- Under a simulator's moving cockpit, this part holds the end of the cable hose that comes up from the base.
- It is fixed to the underside of the steel footplate, which rises 16° towards the front.
- Datum: the point on that underside where the part meets it. The hose gland's centre lies 70 mm below, measured square to the gland's axis.
- The gland points forward and 25° below level, so that the hose leaves in an easy curve.
- Gland: M40 thread, 48 mm across flats, with a lock nut of the same size behind. Both need a flat seat.
- Load: under 10 N from the hose in motion; 200 N along the gland if somebody trips on the hose.
- Indoors, 120 a year.

Two flat faces are needed, one on the footplate and one square to the gland, so a strip with a single bend is enough. I laser-cut it from 3 mm S235, fold it and weld its 30 mm foot under the footplate.

The bend follows from the two slopes. With the footplate at 16° and the gland dipping 25°, foot and hanging face stand 131° apart.

The face is 70 mm wide and 102 long, with a 40.5 mm hole 70 below the bend. The nut measures 55 mm across its corners, so it seats fully, with 7 mm to spare at each side and 4 below.

A 200 N tug makes 200 × 0.07 = 14 N m at the bend. Over 70 × 3 mm that is 133 MPa, below the 235 MPa yield, so no gusset is needed. The bracket is coated with the cockpit frame.

The model, in CadQuery:

```python
"""Hose bracket. Origin: the bend, outside. Drawn with the gland level, pointing along -x; in place the part is tipped 25 degrees, so that the gland dips."""

import math
import cadquery as cq

HOSE_THREAD = 40
FOOTPLATE_T = 3
FOOTPLATE_RISE = 16
HOSE_DROP = 70
HOSE_DIP = 25
HOSE_BRACKET_W, HOSE_BRACKET_FOOT = 70, 30


def sin(degrees):
    return math.sin(math.radians(degrees))


def cos(degrees):
    return math.cos(math.radians(degrees))


def polar(radius, angle):
    return radius * cos(angle), radius * sin(angle)


foot_angle = 180 - HOSE_DIP - FOOTPLATE_RISE
foot = polar(HOSE_BRACKET_FOOT, foot_angle)
across = polar(FOOTPLATE_T, foot_angle + 90)  # through the sheet of the foot
inner_bend = (-FOOTPLATE_T, -FOOTPLATE_T * math.tan(math.radians(foot_angle - 90) / 2))

bracket = (
    cq.Workplane("XZ")
    .polyline([
        (0, -HOSE_DROP - 32),
        (0, 0),
        foot,
        (foot[0] + across[0], foot[1] + across[1]),
        inner_bend,
        (-FOOTPLATE_T, -HOSE_DROP - 32),
    ])
    .close()
    .extrude(HOSE_BRACKET_W / 2, both=True)
)

# the bend: one thickness in radius inside, two outside
bracket = (
    bracket
    .edges("|Y").edges(cq.selectors.NearestToPointSelector((0, 0, 0)))
    .fillet(2 * FOOTPLATE_T)
)
bracket = (
    bracket
    .edges("|Y").edges(cq.selectors.NearestToPointSelector((inner_bend[0], 0, inner_bend[1])))
    .fillet(FOOTPLATE_T)
)

# the gland
result = (
    bracket
    .copyWorkplane(cq.Workplane("YZ", origin=(0, 0, -HOSE_DROP)))
    .hole(HOSE_THREAD + 0.5)
)
```
